Small parts and dirt fall through a belt conveyor and have to be collected below it. This piece forms the hopper's ends and floor; two flat sides are welded on. x runs along the conveyor from the cell's centre, y from the lane's middle, z from the floor.

- Hangs from the conveyor's flanges, underside at z = 782 mm, on M6 threads at x = 1,235 and 1,722, y = ±213 mm.
- Must catch whatever falls between x = 1,260 and 1,700 mm.
- Support struts pass outside y = ±247 mm, and the 2 mm side plates must fit within that too.
- An outlet tube, 110 mm outside and 106 mm inside, is welded underneath at x = 1,450 mm, with its top near z = 520 mm.
- It holds a spilled pallet load of 12 kg.
- One per cell, 20 a year.

One folded strip can make both flanges, both ends and the floor, so there are no welds across the hopper. It is 2 mm DC01, laser cut with its holes and folded six times.

The strip is 486 mm wide. With a 2 mm plate on each side the hopper measures 490 mm and clears the struts by 2 mm a side.

The mouth runs from x = 1,255 to 1,702 mm. From there the ends slope in at about 58°, steep enough for parts to slide, and then drop almost straight to a floor at z = 525 mm. The flanges lie flat against the conveyor, with four 7 mm holes for M6 screws; 12 kg is a light load for them.

A 106 mm hole in the floor matches the tube's bore, so no edge stands in the way. The floor itself is level, which makes folding and welding simple, but what lands beside the hole has to be swept in.

CAD program (FreeCAD, mm):

```python
"""Hopper wall."""

import math
import FreeCAD as App
import Part
from FreeCAD import Vector

Z = Vector(0, 0, 1)
BOTH = (-1, 1)


def drills(mouths, out, d, wall):
    depth = wall + 1
    return [Part.makeCylinder(d / 2, depth, Vector(*p) - out * depth, out) for p in mouths]


def folded(line, half, t, radius):
    """A strip that is folded along line, in XZ; the metal lies to the line's left. half: half its length."""
    normal = Vector(0, -1, 0)
    corners = [Vector(x, -half, z) for x, z in line]
    ways = [(b - a).normalize() for a, b in zip(corners, corners[1:])]
    lefts = [normal.cross(way) for way in ways]
    starts = [corners[0], corners[0] + lefts[0] * t]
    ends = [corners[-1], corners[-1] + lefts[-1] * t]
    sides = [[], []]
    last = list(starts)
    for k in range(1, len(ways)):
        a, b = ways[k - 1], ways[k]
        turn = math.copysign(a.getAngle(b), a.cross(b).dot(normal))
        r = radius + t if turn > 0 else -radius
        back = r * math.tan(turn / 2)
        centre = corners[k] - a * back + lefts[k - 1] * r
        middle = (lefts[k - 1] + lefts[k]).normalize()
        for i, offset in enumerate((0, t)):
            p, q, s = [centre - left * (r - offset) for left in (lefts[k - 1], middle, lefts[k])]
            sides[i].append(Part.LineSegment(last[i], p).toShape())
            sides[i].append(Part.Arc(p, q, s).toShape())
            last[i] = s
    for i in range(2):
        sides[i].append(Part.LineSegment(last[i], ends[i]).toShape())
    end_edge = Part.LineSegment(ends[0], ends[1]).toShape()
    start_edge = Part.LineSegment(starts[1], starts[0]).toShape()
    outline = Part.Wire(sides[0] + [end_edge] + sides[1][::-1] + [start_edge])
    return Part.Face(outline).extrude(Vector(0, 2 * half, 0))


def make_strip(line, half, t, holes=(), radius=None):
    part = folded(line, half, t, radius or 1.25 * t)
    for hole in holes:
        part = part.cut(hole)
    return part


SKIN = 2
RAIL_H = 80
WAIST_Z = 740
RAIL_TOP = RAIL_H / 2
DECK_Z = WAIST_Z + RAIL_TOP + SKIN
CONVEYOR_HALF = 245
MOUNT_Y = 213
HOPPER_LINE = [(1222, DECK_Z), (1255, DECK_Z), (1332, 657), (1323, 525), (1608, 525), (1622, 657), (1702, DECK_Z), (1735, DECK_Z)]
HOPPER_SCREWS, HOPPER_OUTLET = (1235, 1722), (1450, 110, 42)

holes = drills([(x, side * MOUNT_Y, DECK_Z) for x in HOPPER_SCREWS for side in BOTH], Z, 7, SKIN)
holes += drills([(HOPPER_OUTLET[0], 0, HOPPER_LINE[3][1])], Z, HOPPER_OUTLET[1] - 4, SKIN)

result = make_strip(HOPPER_LINE[::-1], CONVEYOR_HALF - SKIN, SKIN, holes)
Part.show(result)
```
